This cover encloses the front and both sides of a benchtop instrument's base, which holds mains electronics, and a light band sinks into it. Measured from the instrument's middle and the bench, it reaches from the plinth at height 74 mm to 242, continues covers 526 mm wide with 55 mm front corners and their front at y -325, and meets a rear cover at y 235.4; it slides on from the front past a frame 434 mm wide, on to two 3 mm steel ledges with tops at height 82, out to x ±250, with 4.5 mm holes at x ±238 and y -215, 0 and 215. The lowered band is 514 mm wide at height 242, with its front at y -319, and narrows downwards by 0.6° a side, its carrier reaching down to 113; staff wipe the cover with 70% ethanol, and 800 are needed a year.

The band must sink into this cover without rubbing, so the 4 mm skin leans inwards towards its foot by the same 0.6° as the band. That leaves 2 mm between them over the whole height, and the lean also serves as mould draft.

Injection moulding makes three sides, flange and bosses in one piece. PC-ABS of grade V0 suits a cover round mains electronics, and it is painted.

The flange rests on the ledges, and the skin runs on 8 mm below it to hide their edges. It is 3 mm thick with 1 mm root radii, because a thicker root would deepen the sink mark on the painted face. It reaches in to x ±221, which clears the frame by 4 mm as the cover slides on.

Six bosses with 2.8 mm holes take 3.5 mm tapping screws from below. They end at height 94, 19 mm under the lowered carrier. The upper outside edge has a 1.5 mm bevel.

The model, in CadQuery:

```python
"""Lower shell. Its foot is at z 0, which is 74 mm above the bench."""

import math
import cadquery as cq

SIDES = (-1, 1)
WIDTH, DEPTH, HEIGHT = 526, 650, 600
FRONT_R, REAR_R = 55, 35
LOWER_Z = 74
BAND_Z = 242
SEAM_Y, SEAM, BEVEL = 235, 0.8, 1.5
WALL, DRAFT = 4, 0.6  # the upright skins lean by their draft
FLANGE_T = 3
FLANGE_R = WALL / 4
LOWER_FLANGE = 42
LEDGE_Z = 82
THREADS = {2: (0.4, 1.6, 2.4), 3: (0.5, 2.5, 3.4), 4: (0.7, 3.3, 4.5), 6: (1, 5, 6.6), 2.9: (1.3, 2.4, 3.4), 3.5: (1.6, 2.8, 4.5)}


def pairs(x, ys):
    return [(s * x, y) for s in SIDES for y in ys]


def lean(height):
    return height * math.tan(math.radians(DRAFT))


SHELL_BOSSES = pairs(238, (-215, 0, 215))


def drafted(sketch, wide, narrow, angle=DRAFT):
    """The sketch at the height wide, drawn with draft to the height narrow."""
    return (
        cq.Workplane("XY", origin=(0, 0, wide))
        .placeSketch(sketch)
        .extrude(narrow - wide, taper=angle)
    )


def hollow(sketch, mouth, floor, r):
    """A drafted room in a moulding, rounded where its walls meet its floor."""
    end = ">Z" if floor > mouth else "<Z"
    return drafted(sketch, mouth, floor).faces(end).edges().fillet(r)


def outline(inset):
    """The body's plan, so far inside its skin."""
    return (
        cq.Sketch()
        .rect(WIDTH - 2 * inset, DEPTH - 2 * inset)
        .vertices("<Y")
        .fillet(FRONT_R - inset)
        .reset()
        .vertices(">Y")
        .fillet(max(REAR_R - inset, 5))
        .reset()
    )


height = BAND_Z - LOWER_Z
flange = LEDGE_Z - LOWER_Z

# The skin all round, with its fixing flange inside.
ring = (
    drafted(outline(0), height - BEVEL, 0)
    .union(drafted(outline(0), height - BEVEL, height, 45))
    .cut(hollow(outline(WALL), height, flange + FLANGE_T, FLANGE_R))
    .cut(hollow(outline(WALL + lean(height - 2 * flange) - 0.1), 0, flange, FLANGE_R))
    .cut(drafted(outline(LOWER_FLANGE), flange, flange + FLANGE_T))
)

ahead = (
    cq.Workplane("XY")
    .box(2 * WIDTH, DEPTH + SEAM_Y - SEAM / 2, 2 * HEIGHT, centered=(True, False, True))
    .translate((0, -DEPTH, 0))
)

bosses = (
    cq.Workplane("XY", origin=(0, 0, flange + FLANGE_T))
    .pushPoints(SHELL_BOSSES)
    .circle(7.5 / 2)
    .extrude(12 - FLANGE_T, taper=DRAFT)
)

screw_holes = (
    cq.Workplane("XY", origin=(0, 0, flange))
    .pushPoints(SHELL_BOSSES)
    .circle(THREADS[3.5][1] / 2)
    .extrude(12)
)

result = ring.intersect(ahead).union(bosses).cut(screw_holes)
```
